Inside a camera figure's chest a geared motor turns the head. This bracket hangs the motor from the neck. Datum: the pan axis and the table; y to the back, in mm.

- Motor: shaft on the axis, pointing up. Can 24 across and 19 deep, centred at y -7; ears 0.8 thick with holes at (±15.5, -7), upper face at z 63.6. A lead cap, 14.6 wide, reaches 15.3 forward of the can's centre. 2.2 screws.
- Neck: four posts, 4.4 across, end at z 62.8 on radius 21.3, at 50°, 130°, 225° and 315° from x; 2.2 screws from below.
- The shaft must line up with the neck's bearing.
- A 3 cable climbs from the legs, is held at (0, 6.1, 42.8), and hangs in a moving loop behind the motor. It must not chafe.
- Chest: inner radius 26; screw bosses leave 40 between them in front and 37 behind.
- Torque 0.034 N m.
- 100,000 a year.

The load is tiny: 0.034 N m at 21.3 mm is 1.6 N, shared by four posts. Alignment and the cable shape this part, and ABS is strong enough.

It is a plate 1.8 mm thick, moulded with a cup for each post. The cups are 1.5 mm high, with 0.05 mm of play round the post at the bottom and a 5° lead-in. They centre the motor, so the screws only clamp. The posts' uneven angles let the carrier fit one way only.

The motor drops in from above, its ears lying on the plate. A pocket with 0.05 mm of play all round at its foot, and 0.13 mm at the plate's top, locates the can, and two bosses take the ear screws.

The plate is cut away 19 mm wide at the back, where the cable loop swings. A rounded guard, about 1.85 mm thick, covers the can's upper edge so that the loop can't rub there. A fork hangs down from the guard, and its 2.6 mm notch grips the 3 mm cable.

The model, in CadQuery:

```python
"""Motor carrier. Open at the rear, where the harness hangs in its loop. Its cups centre it on the neck's posts."""

import math
import cadquery as cq

DRAFT = 1.0
RIB_DRAFT = 0.7
PILOT, CLEAR = 1.75, 2.5
BOSS_D = 4.6
WELL_FLOOR = 1.8
SIDES = (-1, 1)
CAN_D = 24
SHAFT_OFFSET = 7
EAR_PITCH = 31
EAR_T = 0.8
LEAD_CAP = (14.6, 15.3, 16)  # width, reach from the can's centre, height
PAN_FACE_Z, CARRIER_SCREW_R, CARRIER_ANGLES = 63.6, 21.3, (50, 130, 225, 315)  # uneven, so that the carrier fits one way only
POST_D, CUP_D, CUP_H, CAN_PLAY, GUARD_T = 4.4, 6.8, 1.5, 0.1, 2
CARRIER_TOP = PAN_FACE_Z - EAR_T
CARRIER_SCREWS = [(CARRIER_SCREW_R * math.cos(math.radians(a)), CARRIER_SCREW_R * math.sin(math.radians(a))) for a in CARRIER_ANGLES]
HARNESS_D, HARNESS_SLOT = 3, 2.6  # the cable, and the narrower notch that grips it
FORK_AT, FORK = (6.1, 42.8), (7, 1.9)  # on the carrier: y and z of the harness, and the fork's section
UP, DOWN = (0, 0, 1), (0, 0, -1)


def slope(degrees):
    return math.tan(math.radians(degrees))


def rod(d, start, way, length, draft):
    """A round pin from start along way. It narrows by the draft, or widens if that is negative."""
    return cq.Solid.makeCone(d / 2, d / 2 - length * slope(draft), length, start, way)


def rounded(width, height, corner):
    return cq.Sketch().rect(width, height).vertices().fillet(corner)


MOTOR_SCREWS = [(s * EAR_PITCH / 2, -SHAFT_OFFSET) for s in SIDES]

low, r, top = CARRIER_TOP - WELL_FLOOR, CAN_D / 2 + GUARD_T, PAN_FACE_Z + 1

plate = (
    cq.Workplane("XY", origin=(0, 0, low))
    .polyline(CARRIER_SCREWS)
    .close()
    .offset2D(CUP_D / 2)
    .extrude(WELL_FLOOR)
    .cut(cq.Workplane("XY", origin=(0, 15, low)).rect(19, 30).extrude(WELL_FLOOR))
)

# a rounded guard keeps the harness off the can's rim
guard = (
    cq.Workplane(cq.Plane((0, -SHAFT_OFFSET, 0), (0, -1, 0), (-1, 0, 0)))
    .moveTo(0, low - 4.2)
    .lineTo(r - 0.9, low - 4.2)
    .threePointArc((r - 0.35, low - 3.95), (r - 0.1, low - 3.4))
    .lineTo(r, CARRIER_TOP)
    .lineTo(r - 0.02, top - 1)
    .threePointArc((r - 0.9, top - 0.1), (r - 1.8, top - 0.9))
    .lineTo(0, top - 0.9)
    .close()
    .revolve(360, (0, 0, 0), (0, 1, 0))
    .cut(
        cq.Workplane("XY", origin=(0, 4 - SHAFT_OFFSET - 45, CARRIER_TOP))
        .box(90, 90, 10, centered=(True, True, False))
    )
)
body = plate.union(guard)

for x, y in MOTOR_SCREWS:
    body = body.union(cq.Workplane(obj=rod(BOSS_D + 0.2, (x, y, low), DOWN, 4.2, DRAFT)))

for x, y in CARRIER_SCREWS:
    cup = cq.Workplane(obj=rod(CUP_D, (x, y, CARRIER_TOP), UP, CUP_H, DRAFT))
    cup = cup.cut(cq.Workplane(obj=rod(POST_D + 0.1, (x, y, CARRIER_TOP), UP, CUP_H, -5)))
    body = body.union(cup)

# the fork that holds the harness's fixed end
fork_length = CARRIER_TOP - FORK_AT[1] + 2.5
less = fork_length * slope(RIB_DRAFT)
fork = (
    cq.Workplane(cq.Plane((0, FORK_AT[0], CARRIER_TOP), (1, 0, 0), DOWN))
    .placeSketch(
        rounded(FORK[0], FORK[1], 0.6),
        rounded(FORK[0] - 2 * less, FORK[1] - 2 * less, 0.6 - less).moved(cq.Location(cq.Vector(0, 0, fork_length))),
    )
    .loft(ruled=True)
)
# open below: it grips the harness, which runs along y
harness_notch = (
    cq.Workplane("XY", origin=(0, FORK_AT[0], FORK_AT[1] + HARNESS_D / 2 - 5))
    .box(HARNESS_SLOT, 4, 10)
    .edges("|Y")
    .fillet(1.2)
)
body = body.union(fork).cut(harness_notch)

# for the motor's can, its lead cap and its screws
pocket_low = CARRIER_TOP - 6.2
more = 10 * slope(RIB_DRAFT)
can = cq.Workplane(obj=rod(CAN_D + CAN_PLAY, (0, -SHAFT_OFFSET, pocket_low), UP, 10, -RIB_DRAFT))
lead_cap = (
    cq.Workplane("XY", origin=(0, -SHAFT_OFFSET - 12, pocket_low))
    .rect(LEAD_CAP[0] + 0.6, 20)
    .workplane(offset=10)
    .rect(LEAD_CAP[0] + 0.6 + 2 * more, 20 + 2 * more)
    .loft(ruled=True)
)
body = body.cut(can).cut(lead_cap)

# cored holes for tapping screws, with their lead-ins
for x, y in MOTOR_SCREWS:
    body = body.cut(cq.Workplane(obj=rod(PILOT + 7 * slope(RIB_DRAFT), (x, y, CARRIER_TOP), DOWN, 7, RIB_DRAFT)))
    body = body.cut(cq.Workplane(obj=rod(PILOT + 0.8, (x, y, CARRIER_TOP + 0.1), DOWN, 0.6, 45 - 5)))

screw_holes = (
    cq.Workplane("XY", origin=(0, 0, low))
    .pushPoints(CARRIER_SCREWS)
    .circle(CLEAR / 2)
    .extrude(WELL_FLOOR)
)

result = body.cut(screw_holes)
```
